Two fingers press the pages of an open book flat while a robot turns them. This request is for the left one, five a year, used indoors.

Datum: the servo's shaft, which runs parallel to the spine 25 mm above the surface the book lies on.

- Fixing: the flat face of an aluminium servo horn, which faces the lower edge of the page. It has the shaft's M3 centre screw and M3 threads at 10, 20 and 24 mm along an arm that points away from the book. The horn is 3 mm thick at the 10 mm thread.
- The servo's mounting plate reaches 15 mm from the shaft toward the book.
- The tip must touch the page about 50 mm from the shaft, on anything from the bare surface to a 20 mm stack, without the finger's body touching the edge of the stack.
- Press: 3 N in use. The servo stalls at 1.0 N·m.
- The tip touches paper and must not snag it.

Because the shaft is 25 mm above the surface, a straight finger would slope down across the edge of the stack. I give it a hook: the body runs out nearly level and the last part drops until its tip is about 27 mm below the shaft, so only the tip meets the page.

It is printed flat and solid in PETG, so the layers lie in the plane of bending. The root is 11 thick under the screw heads and ramps down to 6 for the rest. At stall the tip sees 19 to 21 N, depending on the stack's height. Where the finger first becomes 6 thick it is 9.6 high, and the stress there is about 8 MPa.

The centre screw and one more, 10 mm behind the shaft, hold it to the horn and stop it turning. The hook's corners are rounded by 1.5 mm so that paper slides off them.

The model, in build123d:

```python
"""Left finger. Origin on the shaft, in the face that lies on the horn; the tip is toward +x."""

from build123d import *

M3_CLEAR = 3.4
HORN_HOLES = (10, 20, 24)
FINGER_T = 6
FINGER_ROOT_T = 11
FINGER_OUTLINE = [(-14, -7), (4, -7), (17, -6.5), (38.5, -11), (46, -27.5), (51.5, -25.5), (44, -5), (9, 5.5), (-14, 4.5)]
FINGER_RAMP = (4, 17)

with BuildPart() as finger:
    with BuildSketch() as outline:
        Polygon(*FINGER_OUTLINE, align=None)
        fillet(outline.vertices().filter_by(lambda v: v.X > FINGER_RAMP[1] + 1), 1.5)
    extrude(amount=FINGER_ROOT_T)
    with BuildSketch(Plane.XZ):
        Polygon((FINGER_RAMP[0], FINGER_ROOT_T), (FINGER_RAMP[1], FINGER_T), (60, FINGER_T), (60, FINGER_ROOT_T), align=None)
    extrude(amount=30, both=True, mode=Mode.SUBTRACT)
    with Locations((0, 0), (-HORN_HOLES[0], 0)):
        Hole(M3_CLEAR / 2)

result = finger.part
```
